A soft lithium pouch lies flat under the circuit board of a toy quadcopter, and nothing sharp or live may reach its upper face. The pack is 23 x 23 mm and can shift 0.25 mm any way in its cradle. Measured from the middle of its top face, four posts stand 12.6 mm out, one opposite each side. The metal shell of a charging socket hangs 0.9 mm above one corner, and pins from the board end about 3 mm above the face. A foam pad will be stuck on top later and presses with about 7 N. The part has to stay put during assembly, before the pad is there. We need 100,000 a year.

With 0.9 mm under the socket, the barrier must be thin, tough and insulating. PET film of 0.25 mm does that and leaves over 0.6 mm of air. A self-adhesive back holds it on the pack until the pad goes on.

I cut it 24 mm square. That is 0.5 mm past the pack on every side, so no edge of the pouch is bare, and still 0.6 mm short of the posts. If the pack shifts by its 0.25 mm, the film moves with it and still clears them. The corners are rounded to 1 mm so that they don't lift or prick the pouch. It is a flat blank, cut on a steel-rule die.

CAD program (FreeCAD, mm):

```python
"""Cell shield."""

import FreeCAD as App
import Part
from FreeCAD import Vector

CELL_W = 23
PAD_CORNER_R = 1
CELL_SHIELD = (CELL_W + 1, CELL_W + 1, 0.25)  # covers the whole pack against the socket and the board's pins


def die_cut(length, width, thickness):
    pad = Part.makeBox(length, width, thickness, Vector(-length / 2, -width / 2, 0))
    corners = [e for e in pad.Edges if e.BoundBox.XLength < 0.01 and e.BoundBox.YLength < 0.01]
    return pad.makeFillet(PAD_CORNER_R, corners)


result = die_cut(*CELL_SHIELD)
Part.show(result)
```
